A robot's flipper drive has two spur stages. This is the large gear of the first, and it turns the countershaft.

- Driver: a 19-tooth pinion, module 1, 20 degrees, 29 mm from the countershaft's axis. Ratio about 2.05 to 1.
- Datum: a 14 mm shoulder on the countershaft; distances run outward.
- Seat: a hexagon 10.9 mm across flats and 6 mm long, from the datum.
- A bearing flange stands at 6.2 mm. The pinion's teeth reach from -2 to 6 mm.
- Torque on the countershaft: 9 N m, when an overload clutch further on slips.
- Slow, reversing, greased, with frequent shocks.
- Keep it light.
- One for each robot, 200 a year.

Centre distance and pinion fix the teeth: 2 x 29 - 19 = 39 at module 1, so the ratio is 2.05.

At 9 N m the tooth force is 9 / 0.0195 = 462 N. With a face of 6 mm and a Lewis factor of 0.39 the root sees about 197 MPa. Shocks and reversals come on top, so I choose 16MnCr5, hobbed and then case-hardened. The 6 mm face fills the seat and leaves 0.2 mm to the bearing flange.

The bore is a hexagon of 11 mm across flats. It carries the torque without a key, which would weaken a shaft this small. The 0.1 mm of play allows for what hardening moves, and retaining compound fills it.

Ten 6 mm holes on a radius of 12.4 mm lighten the web. They leave 2.85 mm under the tooth roots, 3 mm at the hexagon's corners and 1.7 mm between each other.

CAD program (build123d, mm):

```python
"""Counter gear."""

import math
from build123d import *

UP = (Align.CENTER, Align.CENTER, Align.MIN)


def polar(r, degrees):
    return r * math.cos(math.radians(degrees)), r * math.sin(math.radians(degrees))


KEY_DEPTH = {3: (1.8, 1.4)}  # DIN 6885: in the shaft, in the hub
MODULE = 1
BACKLASH = 0.06
LIGHTENING_D = 6
SLEEVE_GEAR_RING, RELAY_GEAR_HOLES, COUNTER_GEAR_HOLES = [[polar(r, (k + 0.5) * 360 / n) for k in range(n)] for r, n in ((17.4, 14), (14.6, 12), (12.4, 10))]
COUNTER_GEAR_TEETH = 39
COUNTER_GEAR_W = 6
COUNTER_HEX = 11


def chamfered(steps, inward):
    """Points (diameter, z) of a turned outline. A third number chamfers that corner; inward is -1 outside and 1 in a bore."""
    points = []
    for k, (d, z, *c) in enumerate(steps):
        if not c:
            points.append((d, z))
        elif k + 1 < len(steps) and steps[k + 1][0] == d:
            points += [(d + 2 * inward * c[0], z), (d, z + c[0])]
        else:
            points += [(d, z - c[0]), (d + 2 * inward * c[0], z)]
    return points


def turned(outside, inside=None, grooves=()):
    """A turned body about Z. grooves: (diameter, z, width) on the outside."""
    outer = chamfered(outside, -1)
    inner = chamfered(inside, 1) if inside else [(0, outer[0][1]), (0, outer[-1][1])]
    with BuildPart() as body:
        with BuildSketch(Plane.XZ) as section:
            Polygon(*[(d / 2, z) for d, z in outer + inner[::-1]], align=None)
            for d, z, w in grooves:
                with Locations((d / 2, z)):
                    Rectangle(d, w, align=(Align.MIN, Align.MIN), mode=Mode.SUBTRACT)
        revolve(section.sketch, Axis.Z)
    return body.part


def tube(d, length, c=0.3, z=0):
    return [(d, z, c), (d, z + length, c)]


def hexagon(across):
    with BuildSketch() as plan:
        RegularPolygon(across / 2, 6, major_radius=False)
    return plan.sketch


def keyway_in_hub(bore, width, length):
    with BuildPart() as slot:
        Box(bore / 2 + KEY_DEPTH[width][1], width, length, align=(Align.MIN, Align.CENTER, Align.MIN))
    return slot.part


def gear_outline(module, teeth):
    """Involute teeth of 20 degrees; one is centred on +X."""
    pitch, angle = module * teeth / 2, math.radians(20)
    base, root, tip = pitch * math.cos(angle), pitch - 1.25 * module, pitch + module
    involute = lambda a: math.tan(a) - a
    half = lambda r: math.degrees((math.pi * module / 2 - BACKLASH) / (2 * pitch) + involute(angle) - involute(math.acos(min(base / r, 1))))
    start = max(base, root)
    with BuildSketch() as outline:
        with BuildLine():
            for k in range(teeth):
                at = lambda r, side, k=k: polar(r, 360 * k / teeth + side * half(r))
                for side in (-1, 1):
                    ThreePointArc(at(start, side), at((start + tip) / 2, side), at(tip, side))
                    if start > root:
                        Line(at(root, side), at(start, side))
                Line(at(tip, -1), at(tip, 1))
                Line(at(root, 1), at(root, -1, k + 1))
        make_face()
    return outline.sketch


def gear(module, teeth, width, outline, key=None, holes=()):
    """Teeth on z = 0 to width, cut in the turned blank."""
    blank, toothed = turned(*outline), gear_outline(module, teeth)
    keyway = key and keyway_in_hub(outline[1][0][0], key, outline[0][-1][1])
    with BuildPart() as wheel:
        extrude(toothed, amount=outline[0][-1][1])
        add(blank, mode=Mode.INTERSECT)
        if key:
            add(keyway, mode=Mode.SUBTRACT)
        for at in holes:
            with Locations(at):
                Cylinder(LIGHTENING_D / 2, width, align=UP, mode=Mode.SUBTRACT)
    return wheel.part


def tip_d(module, teeth):
    return module * (teeth + 2)


def blank_of(module, teeth, width):
    return [(tip_d(module, teeth), 0), (tip_d(module, teeth), width)]


COUNTER_GEAR = blank_of(MODULE, COUNTER_GEAR_TEETH, COUNTER_GEAR_W), tube(COUNTER_HEX - 0.2, COUNTER_GEAR_W, 0.5)

blank, bore = gear(MODULE, COUNTER_GEAR_TEETH, COUNTER_GEAR_W, COUNTER_GEAR, holes=COUNTER_GEAR_HOLES), hexagon(COUNTER_HEX)
with BuildPart() as wheel:
    add(blank)
    extrude(bore, amount=COUNTER_GEAR_W, mode=Mode.SUBTRACT)

result = wheel.part
```
